A shielded gripper works among chips. Its three jaws, 120° apart, slide 10 mm inside a closed head, and this part is one jaw. Heights are from its sliding floor, radii from the axis, jaw closed.

- Pocket: 28 wide, 23 high, ending at radius 71.5 with 5.5 mm corner radii.
- Window in the 6 mm roof: 17 wide, radius 19 to 58.5. The jaw must keep it covered throughout.
- Drive: a T-hook, head 16 wide and 3.8 thick, neck 8, leaning inward at 38°. A gap behind the head, 4 wide, takes the jaw's lips. The plane just outside its head passes radius 24.5 at height 0.4.
- Finger, above the roof: two hardened 8 mm bushes at radius 24.3 and 43.3, an M5 screw through each.
- Grease comes from the floor at radius 44 and must reach every sliding face.
- A 3 mm inductive switch in the floor, radius 58, 5 mm off centre, reads a bought M3 set screw and square nut, adjustable along the stroke.
- 723 N on an 80 mm finger. 1,500 a year.

The jaw is its own shutter. Its body is wider than the window, and only a 16 mm pad rises through it, with 0.3 mm to spare at each end of travel. Closed, the flat top reaches 2.1 mm past the window's outer end. Open, the hook's slot still stops 2.1 mm short of the inner one. A square nose would meet its neighbours about 8 mm from the axis and leave less than 1 mm there, so the noses are mitred and reach to 4 mm.

The bushes sit in 3 mm seats over the M5 threads. In the sole, a groove stays over the grease outlet through all 10 mm. A riser and cross hole lead on to the hook's slot, both flanks and the top.

A T-slot beside the centre holds the nut. Its mouth is hollowed 3.3 mm deep, so the switch sees only the screw.

The jaw is milled from 16MnCr5, drilled in a jig, case-hardened and ground to 27.92 x 22.92 mm, which leaves 0.08 mm of play.

CAD program (build123d, mm):

```python
"""Jaw D."""

import math
from collections import namedtuple
from build123d import *

PIPE = 9.728  # G1/8, ISO 228
PITCH = {2: 0.4, 2.5: 0.45, 3: 0.5, 4: 0.7, 5: 0.8, 6: 1, 8: 1.25, PIPE: 0.907}  # ISO 261 coarse, and the pipe thread
CORE = {2: 1.6, 2.5: 2.05, 3: 2.5, 4: 3.3, 5: 4.2, 6: 5, 8: 6.8, PIPE: 8.8}  # tap drills
CAP_HEAD = {3: (5.5, 3, 2.5), 6: (10, 6, 5), 8: (13, 8, 6)}  # ISO 4762: across, high, key
BONDED_T = 1
GLAND = {1.5: (1.2, 2), 2: (1.72, 2.65), 2.5: (2.2, 3.15)}  # O-ring cord: groove depth from the mating face, width; 1.5 is static, the others slide
DRILL_POINT, JIG_POINT = 140, 118  # carbide drills on mill and lathe, steel ones in a jig
REAM_STOCK, REAM_RUNOUT = 0.2, 0.6
LEAD, BREAK = 0.5, 0.3  # lead-in chamfers, broken edges
RAMP = 0.9  # the length of a 30 degree lead-in for an O-ring
EDGE = 0.4  # chamfer round the jaws' sliding faces
GUIDE_PLAY = 0.08
PISTON_PLAY = 0.15
SLIP = 0.03
JAWS = (0, 120, 240)
BAYS = (60, 180, 300)  # midway between the jaws
Hole = namedtuple("Hole", "kind d depth through mouth seat point", defaults=(False, 0, None, DRILL_POINT))
PORT_FACE = 1  # depth of a port's spot face
PIPE_PORT = Hole("tap", PIPE, PORT_FACE + 7.5, mouth=0.1)
PASSAGE_D = 2  # for grease, and from a port to its chamber in the 60 mm bores
PLATE_PIN = (4, 10)
WEDGE_PIN = (2.5, 6)
WEDGE_PIN_IN = 4
GLUE_GAP = 0.1  # round and over a magnet
PISTON_PIN_HOLE = Hole("ream", WEDGE_PIN[0] + SLIP, WEDGE_PIN[1] - WEDGE_PIN_IN + 0.3, mouth=BREAK)


class Band:
    """A split PTFE guide band under a piston's seal: it takes the side load, and the rim stays clear of the bore."""
    width, thick, gap = 2.4, 1.5, 2
    groove_w, groove_depth = 2.5, 1.55  # ISO 10766
    rim_t, rim_play, z, seal_z = 8.3, 0.4, 2.15, 5.8  # heights count from the rim's lower face


class Piston60:
    bore, rod, bolt, bolt_l = 60, 16, 6, 16
    height, boss, boss_d = 8, 1, 26  # the bosses are the end stops, and let the air under the faces
    face, seal_z = height - boss, height / 2
    socket, recess, recess_d = 1.5, 1.5, 12  # for the rod's end; for the bolt's sealing washer
    clear_d, pin_r = 6.6, 5.6
    magnet, magnet_r, magnets = (6, 4), 23.7, (-36, 36)  # 5 mT or more at the switch grooves
    seal, rod_seal = (55, 2.5), (16, 2)


class PistonC(Piston60):
    """For a gripper too low for a long rod bearing: the piston is the second guide, and its rim stands round the upper stop."""
    boss, dish_d = 0.7, 27
    face, seal_z = boss + Band.rim_t, boss + Band.seal_z
    magnets = (-40, 40)


class Piston80(Piston60):
    bore, rod, bolt, bolt_l = 80, 20, 8, 20
    boss_d, recess = 32, 0  # the sealing washer lies on the plain boss, which keeps the hub at its full thickness
    clear_d, pin_r = 8.5, 7.2
    magnet, magnet_r, magnets = (10, 4), 31.5, BAYS  # 4 mT at the switch grooves
    seal, rod_seal = (75, 2.5), (20, 2)


SLOPE = 38  # of the hooks to the axis
JAW_PER_LIFT = math.tan(math.radians(SLOPE))
HOOK_PLAY, HOOK_SIDE, LIP_ROOM = 0.1, 0.2, 0.5  # at each sloping face, at each flank, behind the jaw's lips


class LargeHook:
    plate, reach, tip_r = 8, 24.5, 23.5  # the slot leaves the jaw's top 2 mm short of the window when open
    arm, neck, slot, blend = 16, 8, 4, 12
    thread = 17


class D:
    name, at, turn = "D", (87.8, 198), -46.3
    dia, flat, base = 118, 55.5, 13.5
    head_d, head_flat, head_z, height, head_edge = 150, 61, 38, 79, 0.6
    relief_at, relief_r, relief_z = 80.5, 31, 52.5
    sensor_r, sensor_y, sensors = 50.6, (-6.8, 6.8), BAYS
    mount_r, mount_d = 54.5, 5.5  # for M5
    window_x, window_w, window_corner = (19, 58.5), 17, 2
    pad_x, pad_w, pad_corner, pad_top = (19.3, 48.2), 16, 2.5, 79.6
    bush_x, bush_d, bush_bore, bush_l, bush_in = (24.3, 43.3), 8, 5.3, 6, 3
    bush_tight, bush_free = 0.025, 0.005  # pressed into the jaw; what stands out is 8 h6, for a finger's 8 H7 seat
    head_screw_at, head_screw_l = (57, 26), 30
    stripper_r, stripper = 36.7, Hole("tap", 6, 18, mouth=BREAK, seat=(10, 8))
    grease_z, grease_d = 43.3, 6.5
    holder_x, holder_w, holder_h = (55.6, 65.4), 17, 10.8
    probe_y, lock_z = -5, 2.6  # the screw that locks an inductive switch in the holder
    stroke, drawn = 10, 5
    piston, hook, clocked = Piston80, LargeHook, 0
    bore, floor, seal = piston.bore, 17.5, (77, 1.5)
    lift = stroke / JAW_PER_LIFT
    roof = floor + piston.height + lift
    table_z, sole, ceiling = head_z + 0.2, 50, 73  # the head seats on the table's top alone
    table_d, table_w, table_blend, table_corner, table_play = 145, 64, 8.5, 6.5, 0.2
    guide_w, guide_end, guide_corner = 28, 71.5, 5.5
    wedge_z, nose, mitre_play, jaw_out = 50.4, 4, 0.25, 61
    channel = guide_w + 4  # the sloping face runs right across the jaw
    head_hole = Hole("drill", 6.6, height - sole, True, seat=(11, 8))
    head_thread = Hole("tap", 6, sole - table_z, True, mouth=BREAK)
    pin_at, pins = (46, 23), JAWS[:2]
    head_pin_hole = Hole("ream", PLATE_PIN[0] + SLIP, 4, mouth=BREAK)
    finger_screw = Hole("tap", 5, 10.5)
    # Grease runs from each plug through the table into a groove under the jaw, and up through the jaw to its hook, flanks and top.
    # It is pumped with the jaws closed, when a sliding face covers every outlet.
    grease_thread, plug_l, outlet_x = Hole("tap", 5, 6.4, mouth=BREAK, point=JIG_POINT), 5, 44
    grease_way = Hole("drill", 3, table_d / 2 - outlet_x, point=JIG_POINT)
    riser_x, groove_w, groove_depth = outlet_x - stroke, 2.5, 1
    cross_d, cross_z, land_y = 2.5, 18.7, 11.2
    # Each jaw carries a trip flag for a 3 mm inductive switch: a set screw that jams its nut in a T-slot.
    # A key through the switch's bore holds the slackened flag while the jaws are moved to where it shall trip.
    probe_x, probe_d = 58, 3.1
    flag_d, flag_l, flag_gap, trips = 3, 8, 0.3, (0, stroke / 2, stroke)  # set to closed, gripped and open
    lane_x, lane_w, lane_neck = probe_x - stroke - 2, 6, 3.4
    lane_depth, lip_z, lane_top = 3.3, 5, flag_gap + flag_l
    holder_at, holder_y, holder_screw_l = sum(holder_x) / 2, 4.5, 16  # the body's flat keeps the holder from turning
    holder_hole = Hole("drill", 3.4, holder_h, True, seat=(6, 3.2))
    holder_thread = Hole("tap", 3, sole - table_z, True)
    lock, lock_l = Hole("tap", 2, holder_x[1] - probe_x - probe_d / 2 + 0.5, True), 5
    ports, spot_d = ((161, floor + 4), (199, roof - 3.6)), 15
    port, air_d = PIPE_PORT, 2.8
    notch_w, notch_z = 15, 44.5  # in the head's skirt; both ports take G1/8 push-in fittings of 13 across flats, tightened by their inner hexagon
    bolt_room = (17, BONDED_T + CAP_HEAD[piston.bolt][1] + 0.7)
    pilot = (60, 3)
    screw_r, screw, screw_l = 48.5, 5, 12
    screw_hole = Hole("drill", 5.5, base, True, seat=(9.5, 10))
    screw_thread = Hole("tap", 5, 10.5, mouth=BREAK)
    dowel_r, dowel_d, dowels, clock_at = 50, 5, (90, 270), 30
    grip, payload, seconds = 2170, 14, 0.1


def polar(r, angle):
    return r * math.cos(math.radians(angle)), r * math.sin(math.radians(angle))


def ring_of(r, angles):
    return [polar(r, a) for a in angles]


def outline(points, plane=Plane.XY):
    """A polygon; a third number on a corner rounds it."""
    with BuildSketch(plane) as sketch:
        Polygon(*[p[:2] for p in points], align=None)
        for p in points:
            if len(p) == 3:
                fillet(sketch.vertices().sort_by_distance((p[0], p[1], 0))[0], p[2])
    return sketch.sketch


def section(points):
    """Half section (r, z) of a turned piece."""
    return outline(points, Plane.XZ)


def groove(root_r, open_r, z, width, ramps=(0, 0)):
    """ramps: how deep a lead-in cuts the lower and the upper edge, where an O-ring has to pass them."""
    points = []
    for side, ramp in zip((-1, 1), ramps):
        edge = z + side * width / 2
        mouth = [(open_r + math.copysign(ramp, root_r - open_r), edge)] if ramp else []
        points += [(root_r, edge), *mouth, (open_r, edge + side * ramp * RAMP / LEAD)][::-side]
    return section(points)


def outer_gland(bore, ring, z):
    """Root radius, mouth radius, middle and width of an O-ring groove on a piston or spigot."""
    depth, width = GLAND[ring[1]]
    return bore / 2 - depth, bore / 2, z, width


def pilot_drill(hole):
    """Diameter and full-diameter depth of the drill that goes first."""
    if hole.kind == "tap":
        return CORE[hole.d], hole.depth + (0 if hole.through else 3 * PITCH[hole.d])
    if hole.kind == "ream":
        return round(hole.d - REAM_STOCK, 1), hole.depth + (0 if hole.through else REAM_RUNOUT)
    return hole.d, hole.depth


def point_of(d, angle=DRILL_POINT):
    return d / 2 / math.tan(math.radians(angle / 2))


def cutter(hole):
    """The room that a hole takes, from just above z = 0 downward."""
    r, (d, depth) = hole.d / 2, pilot_drill(hole)
    z = -hole.seat[1] if hole.seat else 0
    rim = hole.seat[0] / 2 if hole.seat else r + hole.mouth
    points = [(0, BREAK), (rim, BREAK)] + ([(rim, z)] if hole.seat else [])
    points += [(r + hole.mouth, z), (r, z - hole.mouth)] if hole.mouth else [(r, z)] if hole.seat else []
    points += [(r, -hole.depth)]
    if depth > hole.depth:
        points += [(d / 2, -hole.depth), (d / 2, -depth)]
    points += [(0, -depth - (0 if hole.through or hole.kind == "flat" else point_of(d, hole.point)))]
    with BuildPart() as room:
        revolve(section(points), Axis.Z)
    return room.part


def holes(hole, points, z, from_below=False):
    """A pattern of upright holes that start at height z."""
    tool = cutter(hole)
    return [Pos(x, y, z) * Rot(X=180 * from_below) * tool for x, y in points]


def aimed(hole, at, along):
    """A hole that starts at a point and runs along a direction."""
    return Plane(at, z_dir=-Vector(along)) * cutter(hole)


def lifted(sketch, z):
    return Pos(Z=z) * sketch


def edges_at(builder, z):
    return builder.edges().filter_by(Plane.XY).filter_by_position(Axis.Z, z - 0.001, z + 0.001)


UP, DOWN = (0, 0, 1), (0, 0, -1)


def banded_rim(bore, z):
    r, top = (bore - Band.rim_play) / 2, z + Band.rim_t
    return [(r - BREAK, z), (r, z + BREAK), (r, top - BREAK), (r - BREAK, top)]


def band_groove(bore, rim_z):
    return bore / 2 - Band.groove_depth, bore / 2, rim_z + Band.z, Band.groove_w


def piston_outside(p):
    r, boss = (p.bore - PISTON_PLAY) / 2, p.boss_d / 2
    plain = [(r - LEAD, p.boss), (r, p.boss + LEAD), (r, p.face - LEAD), (r - LEAD, p.face), (boss, p.face), (boss, p.height)]
    return [(boss, 0), (boss, p.boss)] + (banded_rim(p.bore, p.boss) if p is PistonC else plain)


def piston_bore(p):
    r, z = p.rod / 2, p.height - p.socket
    dish = [(p.dish_d / 2, p.face), (p.dish_d / 2, p.height)] if p is PistonC else []
    seat = [(p.recess_d / 2, p.recess), (p.recess_d / 2, 0)] if p.recess else []
    return dish + [(r + BREAK, p.height), (r, p.height - BREAK), (r, z), (p.clear_d / 2, z), (p.clear_d / 2, p.recess)] + seat


def piston_grooves(p):
    return [outer_gland(p.bore, p.seal, p.seal_z)] + ([band_groove(p.bore, p.boss)] if p is PistonC else [])


def magnet_hole(p):
    return Hole("flat", p.magnet[0] + GLUE_GAP, p.magnet[1] + GLUE_GAP)


def piston_pattern(p):
    return [(p.face, magnet_hole(p), ring_of(p.magnet_r, p.magnets)), (p.height - p.socket, PISTON_PIN_HOLE, [(p.pin_r, 0)])]


def piston(p):
    with BuildPart() as disc:
        revolve(section(piston_outside(p) + piston_bore(p)), Axis.Z)
        for sizes in piston_grooves(p):
            revolve(groove(*sizes), Axis.Z, mode=Mode.SUBTRACT)
        for z, hole, points in piston_pattern(p):
            add(holes(hole, points, z), mode=Mode.SUBTRACT)
    return disc.part


def sloped(x, z, near, far, width):
    """A slab that lies near to far behind the sloping plane through (x, z), and is width across."""
    with BuildPart() as slab:
        with Locations(Pos(x, 0, z) * Rot(Y=90 - SLOPE) * Pos(Z=-far)):
            Box(80, width, far - near, align=(Align.CENTER, Align.CENTER, Align.MIN))
    return slab.part


def lip_depth(hook):
    """From the floor of the jaw's slot to the jaw's sloping face."""
    return 2 * hook.slot - HOOK_PLAY - LIP_ROOM


def hook_slot(g):
    """The sloping face and T-slot at a jaw's inner end."""
    hook, z = g.hook, g.wedge_z - g.sole
    return [sloped(hook.reach, z, lip_depth(hook), hook.reach, g.channel),
            sloped(hook.reach, z, 0, lip_depth(hook) + 1, hook.neck + 2 * HOOK_SIDE),
            sloped(hook.reach, z, 0, hook.slot, hook.arm + 2 * HOOK_SIDE)]


JAW_D_H, PAD_H = D.ceiling - D.sole - GUIDE_PLAY, D.pad_top - D.sole


def jaw_d_plan():
    """The noses are mitred: they reach almost to the axis, and so keep the windows shut when the jaws are open."""
    half, mitre = (D.guide_w - GUIDE_PLAY) / 2, math.tan(math.radians(30))
    side = [(D.nose, (D.nose - D.mitre_play) / mitre), (D.mitre_play + half * mitre, half), (D.jaw_out, half, D.guide_corner)]
    return [(x, -y, *r) for x, y, *r in side] + side[::-1]


def pad_plan():
    (x0, x1), half = D.pad_x, D.pad_w / 2
    return [(x, y, D.pad_corner) for x, y in ((x0, -half), (x1, -half), (x1, half), (x0, half))]


def slot_plan(x0, x1, y, width):
    """A round-ended slot between two centres."""
    with BuildSketch() as sketch:
        with Locations(((x0 + x1) / 2, y)):
            SlotCenterToCenter(x1 - x0, width)
    return sketch.sketch


def flag_lane(width):
    return slot_plan(D.lane_x, D.jaw_out + 2 * D.lane_w, D.probe_y, width)


def jaw_grease_ways():
    """A cross hole between the flanks, and into it: a riser from the sole, a way from the hook's floor, one from each top land."""
    crossing, normal = Vector(D.riser_x, 0, D.cross_z), Vector(math.cos(math.radians(SLOPE)), 0, math.sin(math.radians(SLOPE)))
    depth = (crossing - Vector(D.hook.reach, 0, D.wedge_z - D.sole)).dot(normal)
    ways = [*[(D.cross_d, D.guide_w / 2 + LEAD, (D.riser_x, side * D.guide_w / 2, D.cross_z), (0, -side, 0)) for side in (-1, 1)],
            (PASSAGE_D, D.cross_z, (D.riser_x, 0, 0), UP), (PASSAGE_D, depth, tuple(crossing - normal * depth), tuple(normal)),
            *[(PASSAGE_D, JAW_D_H - D.cross_z, (D.riser_x, side * D.land_y, JAW_D_H), DOWN) for side in (-1, 1)]]
    return [(Hole("drill", d, length, point=JIG_POINT), at, along) for d, length, at, along in ways]


with BuildPart() as jaw:
    extrude(outline(jaw_d_plan()), JAW_D_H, UP)  # shields the window from below
    chamfer(edges_at(jaw, 0) + edges_at(jaw, JAW_D_H), EDGE)
    extrude(outline(pad_plan()), PAD_H, UP)
    chamfer(edges_at(jaw, PAD_H), BREAK)  # leads the pad into its window
    add(holes(D.finger_screw._replace(seat=(D.bush_d, D.bush_in)), [(x, 0) for x in D.bush_x], PAD_H), mode=Mode.SUBTRACT)
    extrude(flag_lane(D.lane_w), D.lane_depth, UP, mode=Mode.SUBTRACT)  # the switch sees nothing here but the flag
    extrude(flag_lane(D.lane_neck), D.lane_top, UP, mode=Mode.SUBTRACT)
    extrude(lifted(flag_lane(D.lane_w), D.lip_z), D.lane_top - D.lip_z, UP, mode=Mode.SUBTRACT)
    for tool in hook_slot(D):
        add(tool, mode=Mode.SUBTRACT)
    extrude(slot_plan(D.riser_x, D.outlet_x, 0, D.groove_w), D.groove_depth, UP, mode=Mode.SUBTRACT)  # over the outlet all through the stroke
    for hole in jaw_grease_ways():
        add(aimed(*hole), mode=Mode.SUBTRACT)

result = jaw.part
```
